Two halves make the left arm of a small posable figure, and this is the rear one. They part on the plane through the shoulder axis. Positions are in mm, out from the torso's middle and down from the axis.

- Front half: 4.1 mm bosses stand 1 past the seam at (39.1, 8.6) and (42.3, 30.6). The screws are 2 x 6 mm with 3.8 mm heads and must not show from the front.
- Torso bores, split: 9.5 mm from 26.3 to 27.4 out, then 11.6 mm to 30.6, with a 9 x 1.5 mm O-ring for about 60 mN m of friction.
- Rear stop, 27° behind hanging: a torso rib with its edge 5.5 behind the axis, 3.5 to 5.3 below it.
- Hand: neck 4 x 5.6 at (39.9, 45.2); a flange 8.4 x 2.7 x 1.6, all behind the seam, begins 1.85 inside the cuff's end.
- Cuff button: 3.2 mm stem and 5.2 mm inner flange, 38.5 down; its flange bears at 47.4 out.
- 50,000 a year.

The screws have to enter from behind, so this half carries the wells. Each is 4.6 mm wide inside a 7 mm tube, with a 1.4 mm floor under the head that leaves 4.6 mm of thread for the front half. The foot of each well is a 4.3 mm socket that takes the front's boss and locates the halves.

Half of the shoulder peg is moulded on: a 12.4 mm flange inside the torso, a 9.2 mm neck that squeezes the ring by a fifth, and an 11.3 mm journal. Half of a 5 mm lug on the flange meets the torso's rib at 27°.

The cuff's end wall is 1.6 mm thick, so the hand's flange has 0.25 mm of play. The wrist slot is 4.2 mm across, close to the hand's neck, and keeps it from twisting.

ABS, injection moulded with 1.6 mm walls, draws straight backward. The elbow pad and the three slanted ribs in the forearm's sunk panel follow the same draw.

The model, in build123d:

```python
"""Left arm back."""

import functools
import math
from bisect import bisect
from itertools import accumulate
from build123d import *

DRAFT = 1.0
BOSS_DRAFT = 0.9
WELL_DRAFT = 0.7
RIB_DRAFT = 0.7
SKIN_DRAFT = 1.5
PLAY, RUNNING_PLAY, LEAD_IN = 0.1, 0.15, 0.3  # play is on each side
PILOT_D, PILOT_DEPTH, CLEARANCE_D = 1.6, 5.4, 2.4
BOSS_D = 4.1
WELL_D, WELL_BOSS_D, WELL_FLOOR = 4.6, 7.0, 1.4
SPIGOT, SPIGOT_SEAT_D = 1.0, 4.3  # each boss nests in the foot of its well and locates the halves
PEG_NECK_D, PEG_BORE_D = 9.2, 11.6
SHOULDER_X = 30.6
SHOULDER_PAD_X = 26.3
SHOULDER_STEP_X = 29.3
PEG_FLANGE_D, PEG_FLANGE_THICK, LUG_WIDTH, LUG_REACH = 12.4, 2.6, 5.0, 8.2
LIMB_WALL = 1.6
UPPER_ARM = ((31.3, -4.2, 35.8, 3.9, 5.6, 5.6, 2.2), (31.2, -8, 41.8, -1.7, 7.8, 6.8, 2.3), (31.7, -12.7, 45.5, -9.5, 9, 6.6, 2.4),
             (32.7, -17.3, 45.2, -15.5, 9, 5.4, 2.5), (34, -20.3, 44, -18.4, 7.6, 4.1, 2.5), (34.6, -24.5, 43.6, -22.8, 7, 3.8, 2.5))
FOREARM = ((32.4, -20.6, 46.2, -18.7, 8.7, 5.4, 2.8), (30.8, -23.2, 47.7, -21.3, 9.6, 7.2, 2.8), (31.4, -30, 49, -29.5, 9.1, 9.2, 2.8),
           (31.9, -35.5, 50, -37.3, 8.3, 10.4, 2.8), (32.1, -39.6, 49.3, -43.3, 7.6, 10.6, 2.8), (32.6, -42.6, 47.2, -47.8, 6.7, 9.9, 2.8))
CUFF_CUTAWAY = 22.0
ARM_SCREWS = ((39.1, -8.6), (42.3, -30.6))
PANEL_DEPTH = 0.5
ARM_PLATE, ARM_PLATE_HALF = ((37.4, 2.2), (38.3, 2.5), (42.5, -1.4), (45.4, -6.2), (46.3, -9.8), (46.1, -12.6), (44.4, -13), (44.4, -9.6), (41, -2.4)), 2.8  # down the outside of the upper arm
TRIM_X = 50.4
TRIM_Z = -38.5
WRIST_TRIM_D = 8.0
TRIM_STEM_D = 3.2
TRIM_PAD_X = 47.4
WRIST_NECK = (4.0, 5.6)
ON_BASE = (Align.CENTER, Align.CENTER, Align.MIN)
BODY_FRAME = (Vector(1, 0, 0), Vector(0, 0, 1), Vector(0, 1, 0))  # across, up, and the way that the halves part
LEG_FRAME = (Vector(0, 1, 0), Vector(0, 0, 1), Vector(1, 0, 0))


def tan(degrees):
    return math.tan(math.radians(degrees))


def counterclockwise(corners):
    area = sum(p[0] * q[1] - p[1] * q[0] for p, q in zip(corners, [*corners[1:], corners[0]]))
    return list(corners if area > 0 else reversed(corners))


def arch(a, b, rise, fullness, draft):
    """A superelliptic arch from a to b that rises by the vector rise, and leans in from both feet by the draft."""
    middle, out, half = (a + b) / 2, (a - b).normalized(), (a - b).length / 2
    lean = min(tan(draft) * rise.length, 0.6 * half)
    turns = [k * math.pi / 400 for k in range(401)]
    heights = [abs(math.sin(t)) ** (2 / fullness) if 0 < k < 400 else 0 for k, t in enumerate(turns)]
    fine = [middle + out * ((half - lean * h) * math.copysign(abs(math.cos(t)) ** (2 / fullness), math.cos(t))) + rise * h for t, h in zip(turns, heights)]
    run = [0, *accumulate((q - p).length for p, q in zip(fine, fine[1:]))]
    spots = [(bisect(run, s := run[-1] * k / 12) - 1, s) for k in range(1, 12)]
    points = [a, *(fine[i] + (fine[i + 1] - fine[i]) * ((s - run[i]) / (run[i + 1] - run[i])) for i, s in spots), b]
    ways = [(rise * way - out * lean).normalized() * (run[-1] / 12) for way in (1, -1)]
    return Edge.make_spline(points, ways, parameters=list(range(13)), scale=False)


def even(rows, step):
    """Rows at even steps, on curves that pass through the given ones and never overshoot them."""
    gaps = [max(math.dist(a[:2], b[:2]), math.dist(a[2:4], b[2:4]), abs(a[4] - b[4])) for a, b in zip(rows, rows[1:])]
    rates = [[(v - u) / h for u, v in zip(a, b)] for a, b, h in zip(rows, rows[1:], gaps)]
    slopes = [rates[0], *([2 * p * q / (p + q) if p * q > 0 else 0 for p, q in zip(a, b)] for a, b in zip(rates, rates[1:])), rates[-1]]
    out, count = [], max(round(sum(gaps) / step), 3)
    for i in range(count + 1):
        s, k = i * sum(gaps) / count, 0
        while k < len(gaps) - 1 and s > gaps[k]:
            s, k = s - gaps[k], k + 1
        t, h = s / gaps[k], gaps[k]
        out.append([(1 + 2 * t) * (1 - t) ** 2 * a + t * (1 - t) ** 2 * h * p + t * t * (3 - 2 * t) * b + t * t * (t - 1) * h * q
                    for a, b, p, q in zip(rows[k], rows[k + 1], slopes[k], slopes[k + 1])])
    return out


def inset(rows, wall):
    """The rows of the room that a wall of that thickness leaves inside, with both ends closed."""
    out, last = [], len(rows) - 1
    for k, row in enumerate(rows):
        before, after = rows[max(k - 1, 0)], rows[min(k + 1, last)]
        a, b = Vector(row[:2]), Vector(row[2:4])
        step_a, step_b = Vector(after[:2]) - Vector(before[:2]), Vector(after[2:4]) - Vector(before[2:4])
        across = (b - a).normalized()
        along = Vector(-across.Y, across.X) * math.copysign(1, across.cross(step_a + step_b).Z)
        run = (step_a + step_b).dot(along) / 2
        slopes = [-step_a.dot(across) / step_a.dot(along), step_b.dot(across) / step_b.dot(along), (after[4] - before[4]) / run, (after[5] - before[5]) / run]
        mean = sum(slopes) / 4
        shift = wall * (1 if k == 0 else -1 if k == last else mean / math.hypot(1, mean))
        less = [wall * math.hypot(1, s) - s * shift for s in slopes]
        a, b = a + across * less[0] + along * shift, b - across * less[1] + along * shift
        out.append((a.X, a.Y, b.X, b.Y, row[4] - less[2], row[5] - less[3], row[6]))
    return tuple(out)


@functools.cache
def half_body(rows, side, wall=0.0, frame="body", step=1.6, end_lean=2.0):
    """That side's half of a smooth body through the rows; with a wall, the room inside it, which reaches past the parting."""
    across, up, way = BODY_FRAME if frame == "body" else LEG_FRAME
    laid, past = even(inset(rows, wall) if wall else rows, step), 0.3 + wall / 4
    places = [(across * r[0] + up * r[1], across * r[2] + up * r[3]) for r in laid]
    sections = []
    for k, (row, (a, b)) in enumerate(zip(laid, places)):
        onward = way.cross(b - a).normalized()
        onward *= math.copysign(1, onward.dot(places[-1][0] - places[0][0]))
        share = k / (len(laid) - 1)
        rising = way * side + onward * tan(2.0 * (1 - share) - end_lean * share ** 2)
        a, b = a - rising * past, b - rising * past
        sections.append(Wire([arch(a, b, rising * (row[5 if side > 0 else 4] + past), row[6], SKIN_DRAFT), Edge.make_line(b, a)]))
    return Solid.make_loft(sections).split(Plane(way * (-side * wall / 8), z_dir=way * side))


def slab(outline, side, frame="body", draft=DRAFT, start=0.0, reach=30.0, corner=0.0):
    """A drafted prism on an outline in the parting plane, that runs out on that side."""
    across, up, way = BODY_FRAME if frame == "body" else LEG_FRAME
    plane = Plane(way * side * start, x_dir=across, z_dir=way * side)
    corners = counterclockwise([(u, v * plane.y_dir.dot(up)) for u, v in outline])
    with BuildPart() as prism:
        with BuildSketch(plane) as sketch:
            Polygon(*corners, align=None)
            if corner:
                fillet(sketch.vertices(), corner)
        extrude(amount=reach - start, taper=draft)
    return prism.part


def span(u0, u1, v0, v1):
    return [(u0, v0), (u1, v0), (u1, v1), (u0, v1)]


def turned(profile, arc=360, centre=(0, 0, 0), seam=(0, 0, 1)):
    """A profile of (x, radius) corners, turned about an axis along x."""
    with BuildPart() as body:
        with BuildSketch(Plane(centre, x_dir=(1, 0, 0), z_dir=Vector(1, 0, 0).cross(Vector(seam)))):
            with BuildLine():
                Polyline(*profile, close=True)
            make_face()
        revolve(axis=Axis(centre, (1, 0, 0)), revolution_arc=arc)
    return body.part


def bosses(joints, length, mode=Mode.ADD):
    with Locations(*(Location(j) * Rot(180, 0, 0) for j in joints)):
        Cone(BOSS_D / 2, BOSS_D / 2 + length * tan(BOSS_DRAFT), length, align=ON_BASE, mode=mode)


def pilot_holes(joints, depth=PILOT_DEPTH, diameter=PILOT_D):
    """Drafted, and of the pilot's size halfway down the thread."""
    mouth = diameter / 2 + PILOT_DEPTH / 2 * tan(DRAFT)
    with Locations(*(Location(j) * Rot(180, 0, 0) for j in joints)):
        Cone(mouth, mouth - depth * tan(DRAFT), depth, align=ON_BASE, mode=Mode.SUBTRACT)


def well_bosses(joints, length, mode=Mode.ADD):
    with Locations(*(Location(j) * Pos(0, 0, -SPIGOT) for j in joints)):
        Cone(WELL_BOSS_D / 2, WELL_BOSS_D / 2 + length * tan(BOSS_DRAFT), length, align=ON_BASE, mode=mode)


def wells(joints, length):
    with Locations(*(Location(j) * Pos(0, 0, WELL_FLOOR) for j in joints)):
        Cone(WELL_D / 2, WELL_D / 2 + length * tan(WELL_DRAFT), length, align=ON_BASE, mode=Mode.SUBTRACT)
    with Locations(*(Location(j) * Pos(0, 0, -SPIGOT) for j in joints)):
        Cylinder(SPIGOT_SEAT_D / 2, SPIGOT, align=ON_BASE, mode=Mode.SUBTRACT)
        Cone(SPIGOT_SEAT_D / 2 + LEAD_IN, SPIGOT_SEAT_D / 2, LEAD_IN, align=ON_BASE, mode=Mode.SUBTRACT)
        Cylinder(CLEARANCE_D / 2, SPIGOT + WELL_FLOOR, align=ON_BASE, mode=Mode.SUBTRACT)


def joints_along_y(places, y, way=-1):
    return [Plane((x, y, z), x_dir=(1, 0, 0), z_dir=(0, way, 0)) for x, z in places]


ARM_JOINTS = joints_along_y(ARM_SCREWS, -SPIGOT)


def arm_bodies(side, wall=0.0):
    return [half_body(UPPER_ARM, side, wall), half_body(FOREARM, side, wall, end_lean=CUFF_CUTAWAY if side > 0 else 2.0)]


CUFF_INNER, CUFF_OUTER = Vector(FOREARM[-1][0], 0, FOREARM[-1][1]), Vector(FOREARM[-1][2], 0, FOREARM[-1][3])
WRIST = Plane((CUFF_INNER + CUFF_OUTER) / 2, x_dir=CUFF_OUTER - CUFF_INNER, z_dir=(CUFF_OUTER - CUFF_INNER).cross(Vector(0, 1, 0)))


@functools.cache
def arm_openings(side):
    """The core of the shoulder, the slot for the hand and the hole for the trim."""
    with BuildPart() as openings:
        add(turned([(SHOULDER_PAD_X - 3.2, 0), (SHOULDER_PAD_X - 3.2, 1.4), (SHOULDER_X + 1.6, 1.4), (SHOULDER_X + 1.9, 2.9), (SHOULDER_X + 4.6, 2), (SHOULDER_X + 4.8, 0)], seam=(0, -side, 0)))
        add(turned([(TRIM_PAD_X - 0.5, 0), (TRIM_PAD_X - 0.5, TRIM_STEM_D / 2 + PLAY), (TRIM_X + 1, TRIM_STEM_D / 2 + PLAY), (TRIM_X + 1, 0)], centre=(0, 0, TRIM_Z), seam=(0, -side, 0)))
        with Locations(WRIST.offset(1.2)):
            Box(WRIST_NECK[0] + (2 * PLAY if side < 0 else 0.9), WRIST_NECK[1] + 2 * PLAY, 4.6)
    return openings.part


def arm_panel(side):
    """The sunk panel on the forearm's inner side, less the ribs that stand in it."""
    if side > 0:
        outline, ribs = [(27, -24.6), (42.2, -26.8), (42.4, -52), (27, -52)], [span(26, 38.3, -33.4, -30), span(26, 38, -38.2, -36)]
    else:
        outline, ribs = [(27, -24.6), (38.4, -26.6), (38.4, -41.6), (27, -38.6)], [[(26, z), (40, z - 4.6), (40, z - 6.6), (26, z - 2)] for z in (-25.4, -29.3, -33.2)]
    with BuildPart() as panel:
        add(slab(outline, side, draft=-DRAFT, start=-1, reach=13, corner=4 if side > 0 else 1))
        add([slab(rib, side, start=-1, reach=13, corner=0.8) for rib in ribs], mode=Mode.SUBTRACT)
        add(arm_bodies(side, PANEL_DEPTH)[1], mode=Mode.SUBTRACT)
    return panel.part


@functools.cache
def arm_half(side):
    flange, face, journal = SHOULDER_PAD_X - 0.2, SHOULDER_X + 0.15, PEG_BORE_D / 2 - RUNNING_PLAY
    peg = [(flange - PEG_FLANGE_THICK, 0), (flange - PEG_FLANGE_THICK + 0.1, PEG_FLANGE_D / 2), (flange - 0.05, PEG_FLANGE_D / 2), (flange, PEG_NECK_D / 2),
           (SHOULDER_STEP_X, PEG_NECK_D / 2), (SHOULDER_STEP_X, journal), (face, journal), (face + 0.1, 6.5), (face + 2.4, 5.8), (face + 6.6, 3), (face + 6.8, 0)]
    with BuildPart() as fittings:
        add(slab(span(TRIM_PAD_X, 52, TRIM_Z - 3.5, TRIM_Z + 3.5), side, draft=-RIB_DRAFT, start=-1))
        if side < 0:
            well_bosses(ARM_JOINTS, 12)
        else:
            bosses(ARM_JOINTS, 13)
    with BuildPart() as room:
        add(arm_bodies(side, LIMB_WALL))
        add(fittings.part, mode=Mode.SUBTRACT)
    with BuildPart() as half:
        add(arm_bodies(side))
        add(arm_panel(side), mode=Mode.SUBTRACT)
        add(turned(peg, 180, seam=(0, 0, -side)))
        add(slab(span(flange - PEG_FLANGE_THICK + 0.2, flange - 0.3, -LUG_REACH, -3), side, draft=0, reach=LUG_WIDTH / 2))
        add(turned([(47, 0), (47, WRIST_TRIM_D / 2 + 1.6), (TRIM_X - 0.1, WRIST_TRIM_D / 2 + 0.7), (TRIM_X, 0)], 180, (0, 0, TRIM_Z), (0, 0, -side)))
        add(slab(ARM_PLATE, side, draft=3, reach=ARM_PLATE_HALF))
        if side < 0:
            add(slab([(37.6, -21.6), (43.4, -20.8), (42.9, -17), (37.1, -17.8)], side, draft=3, start=6, reach=10.2, corner=0.8))  # elbow pad
        add(room.part, mode=Mode.SUBTRACT)
        add(arm_openings(side), mode=Mode.SUBTRACT)
        if side < 0:
            wells(ARM_JOINTS, 12)
        else:
            bosses(ARM_JOINTS, SPIGOT)
            pilot_holes(ARM_JOINTS[:1])
            pilot_holes(ARM_JOINTS[1:], 8)
    return half.part


piece = arm_half(-1)

with BuildPart() as left:
    add(piece.mirror(Plane.YZ))

result = left.part
```
